The front casters of a robotic mower swivel on upright steel stems, and each stem turns in two of these bushes.
- Stem: 14 mm, zinc-plated.
- Housing: a moulded bore in glass-filled polypropylene, 18.0 mm at the mouth and narrowing by 0.6° a side. The bush must stay in without glue.
- The lower bush sits in a well 23.4 mm across. A 22 mm steel collar on the stem bears up against it with 20 N.
- Worst side load: 98 N at the wheel's axle, when both motors push one caster against a step. The axle lies 103.5 mm below the upper bush, and the bushes' centres are 31 mm apart.
- Slow turning in wet, gritty grass, with no grease.
- 160,000 a year.

The step is the hard case. It loads the lower bush with 98 x 103.5/31 = 327 N. Over 14 x 8 mm that would be 2.9 MPa, but the bore widens away from the flange, so the stem bears mainly on a narrow band beside it. If that band is 2 mm long, it carries 327/(14 x 2) = 11.7 MPa, and its edge more. Acetal yields near 65 MPa, so it stands these short, slow pushes, and the band grows as the edge beds in. 8 mm in the bore is enough. Acetal also runs without grease and hardly swells in the wet.

The bore widens from 14.16 mm at the flange to 14.36 mm at the far end, which lets the stem turn freely with a little dirt on it. The outside follows the housing's taper: 18.06 mm under the flange and 17.9 mm near the end. It therefore grips along its length, and a small chamfer leads it in.

A flange 1.5 mm thick and 22.4 mm across takes the collar's thrust and still drops into the well. The mould parts under that flange.

CAD program (FreeCAD, mm):

```python
"""Caster bush."""

import FreeCAD as App
import Part
from FreeCAD import Vector

STEM_D = 14
BUSH_D = 18
BUSH_FLANGE = 1.5


def turned(profile):
    """A solid of revolution about z, from corners (r, z)."""
    points = [Vector(r, 0, z) for r, z in profile]
    face = Part.Face(Part.makePolygon(points + points[:1]))
    return face.revolve(Vector(0, 0, 0), Vector(0, 0, 1), 360)


inside, r = STEM_D / 2 + 0.08, BUSH_D / 2
bush = turned([(inside, -BUSH_FLANGE), (r + 2.2, -BUSH_FLANGE), (r + 2.2, 0), (r + 0.03, 0), (r - 0.05, 7.4), (r - 0.4, 8), (inside + 0.1, 8)])

result = bush
Part.show(result)
```
